This flange joins the pinion shaft of a swivel drive to the discs that carry the tool. Datum: shaft axis z, with z = 0 in the plane of the drive's pistons.

- Shaft: stub of 15.44 mm, ending at z 22.9; its pinion forms a shoulder at z 13.8. Two 3 mm cross pins at z 17, at 90° and 270°.
- Bearing: bore 35 mm, from z 13.6 to 20.6; its inner ring turns with the flange.
- Fixed collar round it: 43.5 mm inside, top at z 22.6.
- Disc on top at z 23: four M6 on a 13 mm radius at 45°, 135°, 225° and 315°, 9 mm centring sleeves, and a 3 mm key pin at 90° on the same radius.
- 4 mm pin holes on that radius at 0° and 180°, 5 mm deep.
- Load: 8.6 N m of torque; 49 N sideways, 89 mm above the top face.
- Quantity: 1,200 a year.

Torque and tilting both pass through this small ring, and the tilting moment is 49 N × 89 mm = 4.4 N m. It has to hold a bearing, a press fit and four M6 threads within a 35 mm hub, so I make it in 42CrMo4. It is turned and parted from bar and drilled, and its bore is ground. Pressing it on the stub widens the hub by about 0.009 mm, nearly as much as the 0.01 mm by which it is to grip the bearing. So the hub is ground to size only when it sits on the shaft, and true to the shaft's axis, so that the tool runs true as well. Before that grinding, the cross-pin holes are drilled and reamed through hub and stub together, so that they line up.

The 38 mm rim gives the bearing its shoulder at z 20.6 and stays well inside the collar. The top face stands 0.4 mm above the collar, so the disc turns clear of it.

The bore is 15.4 mm, 0.04 mm under the stub. The cross pins back up this press fit, and the bearing's inner ring covers their holes, so they can't work out. The M6 threads go right through the hub and have 7.6 mm of length under the sleeve recesses. The key pin's hole is only 3.5 mm deep and ends 1 mm above a cross pin.

The part in CadQuery (millimetres):

```python
"""Flange."""

from math import radians, tan
import cadquery as cq

SLEEVE_D = 9
KEY_TIGHT_D = 2.97
KEY_SEAT = 3.5
KEY_FREE_D = 3.5
MAIN_BEARING, MAIN_Z = (35, 47, 7), 13.6  # 6807: bore, outside, width; its underside
LEAD = 0.3  # chamfer at the mouth of a fit
FLANGE_D, FLANGE_Z, HUB_Z = 38, 23, 13.8
FLANGE_BORE = 15.4
CROSS_PIN_Z = 17
JOURNAL_TIGHT = 0.01  # with js5, between k5 and m5 in the bearings
HUB_D = MAIN_BEARING[0] + JOURNAL_TIGHT
RELIEF, RELIEF_W = 0.2, 0.8  # run-outs for the grinding wheel
FLANGE_R, FLANGE_RECESS, FLANGE_PIN_D, FLANGE_PIN = 13, 1.6, 4, 5

FLANGE_PINS = [(-FLANGE_R, 0), (FLANGE_R, 0)]
FLANGE_KEY = (0, FLANGE_R)


def point_length(d):
    return d / 2 / tan(radians(59))


SHOULDER_Z = MAIN_Z + MAIN_BEARING[2]

top = cq.Workplane("XY", origin=(0, 0, FLANGE_Z))

flange = (
    cq.Workplane("XZ")
    .polyline([
        (FLANGE_BORE / 2 + LEAD, HUB_Z),
        (HUB_D / 2 - LEAD, HUB_Z),
        (HUB_D / 2, HUB_Z + LEAD),
        (HUB_D / 2, SHOULDER_Z - RELIEF_W),
        (HUB_D / 2 - RELIEF, SHOULDER_Z - RELIEF_W),
        (HUB_D / 2 - RELIEF, SHOULDER_Z),
        (FLANGE_D / 2, SHOULDER_Z),
        (FLANGE_D / 2, FLANGE_Z - LEAD),
        (FLANGE_D / 2 - LEAD, FLANGE_Z),
        (FLANGE_BORE / 2, FLANGE_Z),
        (FLANGE_BORE / 2, HUB_Z + LEAD),
    ])
    .close()
    .revolve(360, (0, 0, 0), (0, 1, 0))
)

# the four M6 holes, with recesses for the sleeves
flange = (
    flange.copyWorkplane(top)
    .polarArray(FLANGE_R, 45, 360, 4)
    .cboreHole(6, SLEEVE_D, FLANGE_RECESS)
)
flange = flange.faces(">Z").edges(cq.selectors.RadiusNthSelector(0)).chamfer(LEAD)

# drilled pin holes
drill = (
    cq.Workplane("XZ")
    .polyline([
        (0, 0),
        (FLANGE_PIN_D / 2, 0),
        (FLANGE_PIN_D / 2, -FLANGE_PIN),
        (0, -FLANGE_PIN - point_length(FLANGE_PIN_D)),
    ])
    .close()
    .revolve(360, (0, 0, 0), (0, 1, 0))
)
for x, y in FLANGE_PINS:
    flange = flange.cut(drill.translate((x, y, FLANGE_Z)))

# key seat
flange = flange.copyWorkplane(top).pushPoints([FLANGE_KEY]).hole(KEY_FREE_D, KEY_SEAT)
flange = flange.faces(">Z").edges(cq.selectors.RadiusNthSelector(0)).chamfer(LEAD)

# cross pin holes, through both walls of the hub
cross_pins = (
    cq.Workplane("XZ", origin=(0, 0, CROSS_PIN_Z))
    .circle(KEY_TIGHT_D / 2)
    .extrude(HUB_D, both=True)
)

result = flange.cut(cross_pins)
```
